Behind the end cover of a transport robot, this rail holds a light tape and gives the cover's screws something to grip. Measure back from the cover's outer face, up from the floor and sideways from the middle. The rail is welded on a shelf at height 35. The cover is 1.5 mm thick and starts at height 53; its five M4 screws sit at height 63, at −219, −20, 115, 171 and 219 mm. A clear light guide fills heights 35 to 52.3, with its back 25 mm in. The tape, 10 × 1.6 mm, shines into that back, across the end and round both 45° corners, which begin about 257 mm from the middle at the tape's depth. A stop button's 28 mm ring nut sits at 143 mm, height 75. No light should escape upward. 400 a year.

One strip of 1.5 mm DC01, laser-cut and bent into a Z, holds both the tape and the nuts. Its web stands 27.5 mm behind the cover's face. That leaves 2.5 mm to the light guide, of which the tape takes 1.6.

The web then folds forward at height 53, just 0.7 mm over the guide, and this roof keeps the light from escaping upward over most of the end. Alone it would fall short of the brief: the roof stops 228 mm from the middle, so the last 29 mm on each side and both corners would lie open, and the gap for the stop button also takes 3 mm off its front edge, over 34 mm. So before the guide slides in under the roof, its whole top is covered with aluminium foil tape, 0.1 mm thick, which leaves 0.6 mm of play. Beyond the roof's ends the foil is left wide enough to cross the 2.5 mm gap, and is pressed down on the web's back once the guide is in. It must be peeled off the web before the guide comes out again. At the cover the rail turns up to 72 mm, flat against the inner face, with five clinch nuts for the M4 screws, since 1.5 mm sheet is too thin to tap.

This full section is 456 mm long. Beyond it only the web goes on, 14 mm high, and bends by 45° into a 32 mm wing at each corner to carry the tape round. A 34 mm gap in the upturned edge clears the stop button's nut, and a 7 mm hole lets the tape's lead through.

The model, in CadQuery, without the foil, which is put on in assembly:

```python
"""Light rail."""

import math
import cadquery as cq

WIDTH, LENGTH, CORNER = 620, 850, 42
Z_LIP = 35
Z_LIGHT = 53
Z_BODY = 121
SKIN, SKIN_BEND = 1.5, 1.5  # steel covers
STOP_X = 143
FACE_SCREW_X, FACE_SCREW_Z = (-219, -20, STOP_X - 28, STOP_X + 28, 219), 63
RAIL_X, RAIL_INSET, RAIL_TOP, RAIL_WING, RAIL_WING_TOP = 228, 27.5, 72, 32, 49
Z_TAPE = 43
TAPE_LEAD_X = -100

FACE = -LENGTH / 2
CLINCH_HOLE = 5.4


def tape_strip():
    """The rail's face: across the end, and round both corners."""
    slope = math.tan(math.pi / 8)
    x, y = CORNER + RAIL_INSET * slope - WIDTH / 2, FACE + RAIL_INSET
    reach, skew = RAIL_WING / math.sqrt(2), SKIN / math.sqrt(2)
    half = [
        (x + SKIN * slope, y + SKIN),
        (x - reach + skew, y + reach + skew),
        (x - reach, y + reach),
        (x, y),
    ]
    return (
        cq.Workplane("XY", origin=(0, 0, Z_LIP))
        .polyline(half + [(-u, v) for u, v in half[::-1]])
        .close()
        .extrude(RAIL_WING_TOP - Z_LIP)
        .edges("|Z").edges(">>Y[1]").fillet(SKIN_BEND)
        .edges("|Z").edges("<Y").fillet(SKIN_BEND + SKIN)
    )


def make_light_rail():
    """It stands on the shelf and carries the LED tape, which faces outward. Its top shades the light, and holds the nuts for the end cover.

    Drawn where it stands in the robot: the cover's outer face is at y = -425 and +y runs back from it, z is the height above the floor, and +x points right as one faces the cover.
    """
    web, knee = FACE + RAIL_INSET, SKIN + SKIN_BEND
    front = FACE + SKIN
    section = [
        (web + SKIN, Z_LIP),
        (web + SKIN, Z_LIGHT + SKIN),
        (front + SKIN, Z_LIGHT + SKIN),
        (front + SKIN, RAIL_TOP),
        (front, RAIL_TOP),
        (front, Z_LIGHT),
        (web, Z_LIGHT),
        (web, Z_LIP),
    ]
    rail = cq.Workplane("YZ").polyline(section).close().extrude(RAIL_X, both=True)
    for y, z, radius in [
        (web + SKIN, Z_LIGHT + SKIN, knee),
        (web, Z_LIGHT, SKIN_BEND),
        (front + SKIN, Z_LIGHT + SKIN, SKIN_BEND),
        (front, Z_LIGHT, knee),
    ]:
        rail = rail.edges(cq.selectors.NearestToPointSelector((0, y, z))).fillet(radius)

    rail = rail.union(tape_strip())  # foil tape from the light guide's top closes the gap over the wings

    stop_room = cq.Workplane("XY").box(34, SKIN + knee, Z_BODY, centered=(True, False, False)).translate((STOP_X, FACE, 0))
    rail = rail.cut(stop_room)  # room for the stop button

    screw_holes = (
        cq.Workplane("XZ", origin=(0, front, 0))
        .pushPoints([(x, FACE_SCREW_Z) for x in FACE_SCREW_X])
        .circle(CLINCH_HOLE / 2)
        .extrude(-SKIN)
    )
    lead_hole = cq.Workplane("XZ", origin=(TAPE_LEAD_X, web, Z_TAPE)).circle(7 / 2).extrude(-SKIN)
    return rail.cut(screw_holes).cut(lead_hole)


result = make_light_rail()
```
